- Cross-piece of a vacuum gripper: it carries two pairs of cups that users slide to suit the pack. Datum: where the bar crosses the gripper's stem.
- Stem: a 20 mm wide square profile, lying across the bar's top at right angles. One M5 × 25 screw from below, with a 15 mm washer, reaches a nut in it.
- Two saddles with 20.3 mm square openings, each 24 mm long, sit at −95 and +125 mm. Each needs 30 mm of travel outward.
- Each saddle is clamped by a knob whose 4 mm point must enter a groove in the bar's top.
- Load: a 3.6 kg pack, shared by the saddles.
- The bar must not swing on its one screw.
- Yearly need: 1,000.

The saddles' openings and the knobs' points suit 20 × 20 mm strut profile with a 5 mm slot. It comes with the groove, so I only saw, drill and mill it.

Counting the saddles' half length and their travel, the bar must reach −137 and +167 mm. I make it 335 mm long, from −150.5 to +184.5 mm, which leaves at least 13 mm beyond each saddle.

One 5.5 mm hole takes the screw. A single screw would let the bar swing, so the stem lies in a lap, 20.2 mm wide and 2 mm deep, whose walls hold it square. The play of 0.2 mm allows less than 2 mm at the longer end before the screw is tight.

The lap cuts away the slot's lips at that place. The stem then bears on the two outer walls, each 4.5 mm wide, which is enough for a 3.6 kg pack.

The model, in build123d:

```python
"""Gripper bar."""

from functools import cache
from build123d import *

CLEAR = {2: 2.4, 2.5: 2.7, 3: 3.4, 4: 4.5, 5: 5.5, 6: 6.6, 8: 9, 10: 11, 12: 13.5}
STRUT = 20
BAR, BAR_SHIFT, BAR_LAP = 335, 17, 2
SLOT_5 = (5.2, 1.8, 11, 6.5, 4.2)  # opening, lip, width inside, depth, core hole
FLIP = Rot(180, 0, 0)


def around(radius, angles, z=0, flip=False):
    """Places on a circle; flipped ones look down."""
    return [Rot(0, 0, a) * Pos(radius, 0, z) * (FLIP if flip else Pos()) for a in angles]


def strut_section(cell, cells, slot):
    """A strut profile of one or two square cells along x, with a T-slot in each free side."""
    opening, lip, wide, deep, core = slot
    half = [(1, opening / 2), (-lip, opening / 2), (-lip, wide / 2), (-lip - 0.3 * (deep - lip), wide / 2), (-deep, opening / 2)]
    with BuildSketch() as section:
        RectangleRounded(cell * cells, cell, cell / 15)
        for k in range(cells):
            x = (k - (cells - 1) / 2) * cell
            sides = [90, 270] + [180] * (k == 0) + [0] * (k == cells - 1)
            with Locations([Pos(x, 0) * at for at in around(cell / 2, sides)]):
                Polygon(*half, *[(u, -v) for u, v in half[::-1]], align=None, mode=Mode.SUBTRACT)
            with Locations((x, 0)):
                Circle(core / 2, mode=Mode.SUBTRACT)
        if cells == 2:
            RectangleRounded(cell - wide - 5, cell - 6, 2, mode=Mode.SUBTRACT)
    return section.sketch


@cache
def make_gripper_bar():
    with BuildPart() as bar:
        extrude(Plane.YZ.offset(BAR_SHIFT - BAR / 2) * strut_section(STRUT, 1, SLOT_5), BAR)
        Hole(CLEAR[5] / 2)
        with Locations((0, 0, STRUT / 2)):  # the stem lies in this lap
            Box(STRUT + 0.2, 2 * STRUT, 2 * BAR_LAP, mode=Mode.SUBTRACT)
    return bar.part


result = make_gripper_bar()
```
